- Holds apart the inner rings of two ball bearings, 20 × 47 × 14, on a bevel pinion's shaft in a gearhead.
- The shaft is Ø20.01 there, and the rings' facing sides stand 20 mm apart.
- Those sides are flat from Ø22 to Ø28.8. The bearings' rubber seals begin just outside.
- A separate ring with a 41 mm bore keeps the outer rings apart by the same 20 mm. If the two lengths differ, the balls are either squeezed or loose.
- It turns with the shaft at 135 rpm, in grease, and may have to pass on the pinion's whole thrust of 1.7 kN.
- 600 a year.

What matters here is length: it must equal that of the ring between the outer races, or the bearings run tight or slack. I turn the spacer from C45, part it off and grind both ends, bringing the pair to the same 20 mm.

The bore is 20.2 mm, which leaves about 0.1 mm a side on the shaft. It slides on by hand, and needs no closer fit because only its ends do any work.

The outside is 25 mm. The spacer then bears on the rings between Ø22 and Ø25, an area of 111 mm², and the full thrust gives 1,700 / 111 = 15 MPa, which is low for plain C45, so I leave it unhardened. It also stays 1.9 mm inside the bearings' seals, which it must not touch.

CAD program (FreeCAD, mm):

```python
"""Inner spacer."""

import FreeCAD as App
import Part
from FreeCAD import Vector

PINION_BEARING = (20, 47, 14)  # ISO 15 6204
PINION_BEARINGS_Y = (55, 89)
INNER_SPACER = (20.2, 25)
SPACER = PINION_BEARINGS_Y[1] - PINION_BEARINGS_Y[0] - PINION_BEARING[2]


def make_ring(bore, outside, width):
    ring = Part.makeCylinder(outside / 2, width)
    hole = Part.makeCylinder(bore / 2, width + 2, Vector(0, 0, -1))
    return ring.cut(hole)


result = make_ring(*INNER_SPACER, SPACER)
Part.show(result)
```
